In each foot of a walking toy a roller may turn forward only, and this piece blocks it the other way. It must work by its own weight.

It swings on a 2 mm steel pin between two fork faces 14.6 mm apart. Measured from that pin, the roller's axis lies 10 mm ahead and 5.3 mm below. The roller is 16 mm in diameter. At one end it has a ratchet 2.4 mm wide with 12 teeth, 11 mm over the tips and 8.8 mm at the roots; its outer face is 7 mm from the middle of the fork. The roller's tyre stops 0.4 mm short of the ratchet. Each tooth's steep face leans back from the pawl, 20 degrees off the radius at its root. A fixed rib crosses 5 mm ahead of the pin and 2.5 mm above it.

A tooth pushes with up to 9 N. Children will turn the toy upside down, and the piece must fall back afterwards. 400,000 a year.

With only its weight to close it, the pawl has to swing freely. I mould it in nylon, which runs dry on a steel pin; grease would hold so light a piece up.

A barrel 14 mm long and at least 4.2 mm thick fills the fork with 0.3 mm to spare at each end. It keeps the blade in line with the ratchet. The bore is 2.2 mm at its middle and opens slightly both ways, as two core pins form it.

The blade is 2.2 mm wide and reaches 8.4 mm from the pin, to a point 0.12 mm above the tooth roots. A tooth turning backward pushes the tip along a line just under the pin's axis, so the load draws the pawl in. The 9 N bears on the point's lower edge, 0.7 mm off the middle of a section 1.45 mm high and 2.2 mm wide. That gives 2.8 MPa of pressure and 8.2 MPa of bending, 11 MPa together; even moist nylon yields only at about 40 MPa.

The blade's top meets the rib after about 18 degrees of lift. It can't swing over its pivot, and drops back when the toy is stood up.

The model, in build123d:

```python
"""Pawl. Z runs along the pin's axis from the middle of the fork towards the ratchet; X points backward, Y up.
ROLLER and PAWL_PIVOT are places in the foot, measured from the top of its sole; only the distance between them counts here."""

import math
from build123d import *

PIN_DRAFT = 0.6


def polar(at, radius, degrees):
    return at[0] + radius * math.cos(math.radians(degrees)), at[1] + radius * math.sin(math.radians(degrees))


def turned(at, *profile):
    """A round feature along Z from its (diameter, z) corners."""
    face = Face(Wire.make_polygon([(d / 2, 0, z) for d, z in profile]))
    return Solid.revolve(face, 360, Axis.Z).moved(Pos(*at))


def wider(d, length, draft=PIN_DRAFT):
    return d + 2 * abs(length) * math.tan(math.radians(draft))


def peg(at, d, z0, z1, draft=PIN_DRAFT):
    """A pin or hole of diameter d at z0, which widens towards z1 by its draft (negative: narrows)."""
    return turned(at, (0, z0), (d, z0), (wider(d, z1 - z0, draft), z1), (0, z1))


PLAY = 0.2
SOLE_THICK = 5.5
ROLLER_D = 16
ROLLER_WIDE = 14
ROLLER_PROUD = 2.7
ROLLER = (-11, ROLLER_D / 2 - ROLLER_PROUD - SOLE_THICK)
RATCHET_ROOT_D = 8.8
RATCHET_WIDE = 2.4
PAWL_PIVOT, PAWL_TIP_ANGLE = (ROLLER[0] + 10, ROLLER[1] + 5.3), 72
PIN_D = 2


def axle_bore():
    """Two core pins that meet in the middle."""
    return [peg((0, 0), PIN_D + PLAY, 0, way * ROLLER_WIDE) for way in (1, -1)]


x, y = polar((ROLLER[0] - PAWL_PIVOT[0], ROLLER[1] - PAWL_PIVOT[1]), RATCHET_ROOT_D / 2 + 0.12, PAWL_TIP_ANGLE - 4)
with BuildPart() as pawl:
    with BuildSketch(Plane.XY.offset(ROLLER_WIDE / 2)):
        Polygon((x, y), (0, -0.3), (0, 1.7), (x + 0.5, y + 1.5), align=None)
    extrude(amount=0.2 - RATCHET_WIDE)
    add(peg((0, 0), 4.2, -ROLLER_WIDE / 2, ROLLER_WIDE / 2))
    add(axle_bore(), mode=Mode.SUBTRACT)

result = pawl.part
```
